A ball launcher's body swings ±15° on a post above a fixed deck. A link and an arm work just above the deck, and this part keeps fingers and balls out of them. Datum: post axis, deck top at z 0, x forward, y left.

- The link enters from the rear, between y 22.6 and 50 at x −20. The arm enters from the post's side, between x −12 and 40 at y 20. Both lie between z 1 and 9.
- The arm's tip sweeps out to x 45.5 and y 53.5.
- The deck has Ø3.3 holes at (7, 71) and (38, 71). 2.9 mm tapping screws come up through them and stand 7 mm proud.
- A skirt on the swinging body passes over at z 13.5, as far forward as x −16.
- A hand lever's edge stands at x 49 where y is 75, and at x 52.6 where y is 67.
- Under the lever the deck has a raised pad, 1.5 mm high. It begins at x 48 and runs from y 20 to 77.5.
- Indoor use; 3,000 a year.

The cover has to be closed outside, open on two sides and low at the rear. I mould it in ABS, with a 2 mm top and 1.8 mm sides.

The rear top lies at z 12, which leaves 1.5 mm under the passing skirt. From x 12 forward the skirt never comes, and the top steps up to 14. The front wall stands at x 47.8: inside, it just clears the arm's tip, and outside, the lever by about 1 mm and the deck's pad by 0.2 mm. That is 0.3 mm at the tip, and the screws have 0.2 mm of play each way in the deck's holes. They stand 31 mm apart, and the tip comes nearest the wall 39 mm to the right of them: if the cover turns on its screws, the wall comes back 0.5 mm there and touches the arm. So hold the front wall against the pad over its whole length while the screws are tightened, which leaves 0.5 mm.

One cut opens the rear up to y 64 and the post's side up to x 41.8. Its edges lean 3°, because core and cavity shut on each other there and the openings then need no slides.

Two Ø7 bosses take the screws from below, so no head shows. Their pilots are Ø2.3 and 10 deep, for 7 mm of screw. The rear left corner is rounded to R25.

The model, in build123d:

```python
"""Link cover. Open at the rear for the link, and toward the post for the arm.
The origin is on the post's axis, 121 below the deck's top: z = 121 here is z 0 of the brief."""

import math
from build123d import *

CUT = Mode.SUBTRACT
WALL = 2
PILOT = 2.3
BOSS = 7
PIN_DRAFT = 0.6
Z_DECK = 121
LINK_COVER, LINK_COVER_TOPS, LINK_COVER_STEP, LINK_COVER_SCREWS = (-20, 47.8, 20, 78), (133, 135), 12, [(7, 71), (38, 71)]
LINK_COVER_SWEEP = 25  # radius of its rear left corner


def inset(box, by):
    return box[0] + by, box[1] - by, box[2] + by, box[3] - by


def plan(box, z, r=0.0, on=Plane.XY):
    with BuildSketch(on.offset(z)) as sketch:
        with Locations(((box[0] + box[1]) / 2, (box[2] + box[3]) / 2)):
            if r > 0:
                RectangleRounded(box[1] - box[0], box[3] - box[2], r)
            else:
                Rectangle(box[1] - box[0], box[3] - box[2])
    return sketch.sketch


def block(box, z0, z1, r=0.0, draft=1.0, mode=Mode.ADD, on=Plane.XY):
    """A drafted extrusion: it has the size of box at z0 and narrows toward z1."""
    less = abs(z1 - z0) * math.tan(math.radians(draft))
    if draft:
        loft([plan(box, z0, r, on), plan(inset(box, less), z1, max(r - less, r / 4), on)], ruled=True, mode=mode)
    else:
        extrude(plan(box, z0, r, on), abs(z1 - z0), dir=on.z_dir * math.copysign(1, z1 - z0), mode=mode)


def pegs(places, d, z0, z1, draft=0.6, mode=Mode.ADD, on=Plane.XY):
    """Drafted bosses, or cored holes: d across at z0, narrowing toward z1."""
    radii = d / 2, d / 2 - abs(z1 - z0) * math.tan(math.radians(draft))
    with Locations(*[on.location * Pos(x, y, (z0 + z1) / 2) for x, y in places]):
        if draft:
            Cone(*radii[:: 1 if z1 > z0 else -1], abs(z1 - z0), mode=mode)
        else:
            Cylinder(d / 2, abs(z1 - z0), mode=mode)


def holes(places, d, z0, z1, draft=0.0, on=Plane.XY):
    pegs(places, d, z0, z1, draft, CUT, on)


def pilots(places, mouth, end, d=PILOT, on=Plane.XY):
    holes(places, d, mouth, end, PIN_DRAFT, on)


LINK_WAY_IN = (LINK_COVER[0] - 5, LINK_COVER[1] - 6, LINK_COVER[2] - 5, LINK_COVER[3] - 14)


def link_cover_plan(z, less):
    """The low part's outline at z, less so much."""
    by = less + (z - Z_DECK) * math.tan(math.radians(1))
    rear, front, right, left = inset(LINK_COVER, by)
    with BuildSketch(Plane.XY.offset(z)) as sketch:
        Polygon((rear, right), (front, right), (front, left), (rear, left), align=None)
        corners = sketch.vertices().sort_by_distance((rear, left, 0))
        fillet(corners[1:], 3 - by)
        fillet(sketch.vertices().sort_by_distance((rear, left, 0))[0], LINK_COVER_SWEEP - by)
    return sketch.sketch


rear, front, right, left = LINK_COVER
low, high = LINK_COVER_TOPS
with BuildPart() as cover:
    loft([link_cover_plan(Z_DECK, 0), link_cover_plan(low, 0)], ruled=True)
    block((LINK_COVER_STEP, front - 0.2, right + 0.2, left - 0.2), low, high, 2.8)
    fillet(cover.edges().group_by(Axis.Z)[-1], 1)
    loft([link_cover_plan(Z_DECK, 1.8), link_cover_plan(low - WALL, 1.8)], ruled=True, mode=CUT)
    block(inset((LINK_COVER_STEP, front - 0.2, right + 0.2, left - 0.2), 1.8), low - WALL, high - WALL, 1, mode=CUT)
    block(LINK_WAY_IN, Z_DECK, low - WALL, 0, 3, CUT)
    pegs(LINK_COVER_SCREWS[:1], BOSS, Z_DECK, low - 1, -1)
    pegs(LINK_COVER_SCREWS[1:], BOSS, Z_DECK, high - 1, -1)
    pilots(LINK_COVER_SCREWS, Z_DECK, low - WALL)

result = cover.part
```
